- Covers one knuckle of a prosthetic hand and steadies both ends of its pivot. The wearer knocks it on benches.
- Datum: knuckle axis, along y; z to the fingertip, +x to the back of the hand.
- Pivot sleeve: ends at y = ±7.35, tapped M2.
- Metal block inside: 13 mm wide, reaching back to x = 13.4; tapped M2 across at x = 10.4, z = -13.5.
- Finger: its heel is 14.2 mm wide, of 7.5 mm radius, and swings from 10° open to 80° closed toward the palm. Above the heel it is 19 mm wide, and this shoulder comes within 8.57 mm of the axis. Its bore has 0.23 mm of play on the sleeve.
- Back of the hand: starts below z = -17.5.
- Next finger: 20.7 mm away at the knuckle axis, fanned out by about 5°, with the same room to share.
- 320 a year; dust and sweat.

Width decides this piece. With fingers 20.7 mm apart I allow 19 mm, which leaves 1.7 mm between neighbours at the axis. The fan uses up most of that at the covers' lower edges. It is printed in PA12 and tumbled, since its rounded outside and stepped inside would need a costly mould.

Inside it fits the 13 mm block. Above z = -10 it widens to 14.7 mm, so the finger's heel turns with 0.25 mm of play on each side. The cheeks there are 2.15 mm thick.

Four M2 screws hold it: two clamp the cheeks to the sleeve's ends, two go into the block. The knuckle heads must not stand out toward the next finger, so they are sunk. This leaves only 0.8 mm of nylon under each, the thinnest place but for the back's upper rim, but it is squeezed flat against the sleeve and not bent.

The back is about 3 mm thick in its middle and rounded, because it takes the knocks. The rounding leaves about 2 mm along its sides, and above z = 6 the back thins from 1.9 mm to an edge. The upper edge follows a wave that leaves the finger free to swing. Its front corner is rounded to 2.5 mm and so reaches 8.18 mm from the axis; near 79° closed the finger's shoulder passes it with 0.39 mm to spare. Rounded to 1.5 mm, the corner would reach 8.49 mm and leave only 0.08 mm. At 10° open the shoulder passes the rise at the back with 0.40 mm; a rise 0.3 mm nearer the palm would leave 0.15 mm. The finger can shift 0.11 mm on its sleeve, and both parts are printed, so with gaps that small they could rub.

CAD program (FreeCAD, mm):

```python
"""Knuckle cover."""

import math

import FreeCAD as App
import Part
from FreeCAD import Vector

FINGER_W = 19
BLOCK_W = 13
PRINT_PLAY = 0.25
HEAD_START = -11
SIDE_SCREW = (10.4, -13.5)
SIDE_SEAT = 7.5
HEEL_W, LOW_HEAD = 14.2, 1.35  # the finger's width inside its knuckle cover, and the knuckle screw's head
SLEEVE_L, KNUCKLE_SEAT = HEEL_W + 2 * PRINT_PLAY, FINGER_W / 2 - LOW_HEAD
CHEEK_TOP = [(-8.2, 3.6, 2.5), (-1.5, 6.8, 6), (8.9, 4.8, 3), (12.1, 9.5)]  # the knuckle cover's wavy edge, 0.4 clear of the finger's shoulder


def prism(corners, half):
    """A solid through corners (x, z) or (x, z, radius), from y = -half to y = half."""
    points = [Vector(c[0], -half, c[1]) for c in corners]
    stops = []
    for i, corner in enumerate(corners):
        p = points[i]
        if len(corner) == 2:
            stops.append((p,))
            continue
        radius = corner[2]
        back = (points[i - 1] - p).normalize()
        ahead = (points[(i + 1) % len(points)] - p).normalize()
        angle = back.getAngle(ahead) / 2
        reach = radius / math.tan(angle)
        middle = p + (back + ahead).normalize() * (radius / math.sin(angle) - radius)
        stops.append((p + back * reach, middle, p + ahead * reach))
    edges = []
    for stop, following in zip(stops, stops[1:] + stops[:1]):
        if len(stop) == 3:
            edges.append(Part.Arc(*stop).toShape())
        edges.append(Part.LineSegment(stop[-1], following[0]).toShape())
    return Part.Face(Part.Wire(edges)).extrude(Vector(0, 2 * half, 0))


def rod_y(d, at, y0=-30, y1=30):
    return Part.makeCylinder(d / 2, abs(y1 - y0), Vector(at[0], min(y0, y1), at[1]), Vector(0, 1, 0))


cover = prism([(-12, -22), (19.6, -22), (20.6, 10.6, 13), (-12, 10.6)], FINGER_W / 2)
sides = [edge for edge in cover.Edges if abs(abs(edge.CenterOfMass.y) - FINGER_W / 2) < 1e-4]
cover = cover.makeFillet(6, [edge for edge in sides if edge.CenterOfMass.x > -11 and edge.CenterOfMass.z > -21])
cover = cover.common(prism([(2.6, -16.3), (-6.4, -2.6, 6), *CHEEK_TOP, (12, 13), (25, 13), (25, -17.5), (9.5, -17.5)], 12))
cover = cover.cut(prism([(-12, -22), (16.6, -22), (16.6, 1, 4), (14.4, 6), (14.4, 14), (-12, 14)], BLOCK_W / 2))
cover = cover.cut(Part.makeBox(25, SLEEVE_L, 14 - (HEAD_START + 1), Vector(-12, -SLEEVE_L / 2, HEAD_START + 1)))  # room for the finger's heel
for at, seat in (((0, 0), KNUCKLE_SEAT), (SIDE_SCREW, SIDE_SEAT)):
    cover = cover.cut(rod_y(2.3, at))
    for s in (-1, 1):
        cover = cover.cut(rod_y(4.2, at, s * seat, s * 12))
for s in (-1, 1):
    cover = cover.cut(rod_y(6.6, (0, 0), s * (FINGER_W / 2 - 0.6), s * 12))

result = cover.removeSplitter()
Part.show(result)
```
